High on the tail of a toy truck, leaning back by 35°, sits a spare wheel. This part is its tyre. Datum: the flat ramp it lies on, z square to the ramp, on the wheel's axis.

- Rim, a separate piece: 29.9 mm across at z = 19.5, tapering to 29.5 mm at z = 1.0, where its flat underside ends. An 8 mm spigot goes on down to the ramp.
- The rim is screwed to the ramp and must hold the tyre without glue or rattle.
- Look: a chunky off-road tyre for a 1:14 truck, at most 70 mm across and 25 mm high. Only the outer face and tread are seen; the side on the ramp is hidden.
- Mass: as little as possible, since it sits high and overhangs the rear.
- It is squeezed by children and lands first in some falls.
- One per truck, 60,000 a year.

A solid tyre 62 mm across and 21 mm wide would weigh about 45 g, far too much so high up. Since the ramp hides one side, the tyre is a shell open on that side. Its wall is 0.75 mm in the grooves and about 1.5 mm at the blocks.

TPE feels like rubber, cushions a fall and lets the shell flex out of the mould. The mould parts at the open side. The 26 tread grooves run along the axis, so they draw without slides.

In the middle a cup takes the rim. Its floor is 1.1 mm thick where the rim leaves 1.0 mm above the ramp, so the screw squeezes it by 0.1 mm and holds it still. The rim's spigot passes through an 8.2 mm hole. A 6 mm shoulder rounds the outer edge.

The model, in build123d:

```python
"""Spare tyre. A shell, open toward the ramp, with a cup whose floor the rim clamps."""

import math
from build123d import *

WALL = 1.1
DRAFT = 1.0
RIB_DRAFT = 0.6
LEAD_IN = 0.3
SPARE_D = 62
SPARE_W = 21
SPARE_RIM_D = 30
SPARE_SHOULDER = 6
SPARE_BLOCKS = 26
PLAN = Plane.XY
SIDE = Plane.XZ
CORES = []  # every pocket and hole that has been cut, with the way it opens: the steel of its mould


def outline(points, r=0):
    area = sum(a[0] * b[1] - b[0] * a[1] for a, b in zip(points, [*points[1:], points[0]]))
    with BuildSketch() as sketch:
        Polygon(*(points if area > 0 else points[::-1]), align=None)
        if r:
            fillet(sketch.vertices(), r)
    return sketch.sketch


def discs(d, *spots):
    with BuildSketch() as sketch:
        with Locations(*(spots or [(0, 0)])):
            Circle(d / 2)
    return sketch.sketch


def ring_of(sketch, count, start=0):
    """A polar pattern of a sketch."""
    return Sketch([Rot(0, 0, start + 360 * k / count) * face for k in range(count) for face in sketch.faces()])


def both_sides(half):
    """An outline from its half at +y."""
    return [*half, *[(x, -y) for x, y in half[::-1] if y]]


def drafted(sketch, a, b, on=PLAN, draft=DRAFT, edge=0):
    """The sketch at height a, extruded to b: it narrows by the draft, and its far edge is rounded."""
    a, b = (-a, -b) if on is SIDE else (a, b)
    solids = []
    for face in sketch.faces():
        face = face if face.normal_at().Z > 0 else -face
        solid = Solid.extrude_taper(face, (0, 0, abs(b - a)), draft) if draft else Solid.extrude(face, (0, 0, abs(b - a)))
        if edge:
            solid = solid.fillet(edge, solid.faces().sort_by(Axis.Z)[-1].edges())
        solids.append(on.offset(a).location * (solid if b > a else solid.mirror(Plane.XY)))
    return solids


def revolved(profile, at=(0, 0), on=PLAN):
    """A profile of (radius, height), turned about the normal through at."""
    face = Face(Wire.make_polygon([(r, 0, -h if on is SIDE else h) for r, h in profile]))
    return on.location * Pos(*at) * Solid.revolve(face, 360, Axis.Z)


def cut(solids, a, b, on=PLAN):
    """Takes away solids that open at height a."""
    CORES.extend((solid, on.z_dir * math.copysign(1, b - a if on is SIDE else a - b)) for solid in solids)
    add(solids, mode=Mode.SUBTRACT)


def pad(sketch, a, b, on=PLAN, draft=DRAFT, edge=0):
    add(drafted(sketch, a, b, on, draft, edge))


def pocket(sketch, mouth, floor, on=PLAN, draft=DRAFT, edge=0):
    cut(drafted(sketch, mouth, floor, on, draft, edge), mouth, floor, on)


def bore(d, spots, mouth, floor, on=PLAN, lead=LEAD_IN):
    """Holes with a lead-in at the mouth."""
    entry = [(d / 2 + lead, mouth), (d / 2, mouth + math.copysign(lead, floor - mouth))] if lead else [(d / 2, mouth)]
    cut([revolved([(0, mouth), *entry, (d / 2, floor), (0, floor)], at, on) for at in spots], mouth, floor, on)


ORIGIN = [(0, 0)]

r, rim = SPARE_D / 2 - 0.8, SPARE_RIM_D / 2
with BuildPart() as tyre:
    pad(discs(SPARE_D), 0, SPARE_W, draft=RIB_DRAFT, edge=SPARE_SHOULDER)
    add(drafted(ring_of(outline(both_sides([(r - 8, 0.9), (r + 2, 1.2)])), SPARE_BLOCKS, 180 / SPARE_BLOCKS), SPARE_W, -1, draft=RIB_DRAFT), mode=Mode.SUBTRACT)  # grooves
    add(drafted(discs(SPARE_D - 14), SPARE_W, SPARE_W - 0.8, draft=20), mode=Mode.SUBTRACT)
    pad(discs(2 * r), 0, SPARE_W - 0.8, draft=RIB_DRAFT, edge=SPARE_SHOULDER - 0.8)
    pocket(discs(2 * r - 1.5), 0, SPARE_W - 1.55, draft=RIB_DRAFT, edge=SPARE_SHOULDER - 1.5)
    pad(discs(SPARE_RIM_D + 1.7), SPARE_W - 1.2, 0, draft=RIB_DRAFT)
    pocket(discs(2 * rim), SPARE_W, WALL, draft=RIB_DRAFT)
    bore(8.2, ORIGIN, WALL, 0, lead=0)

result = tyre.part
```
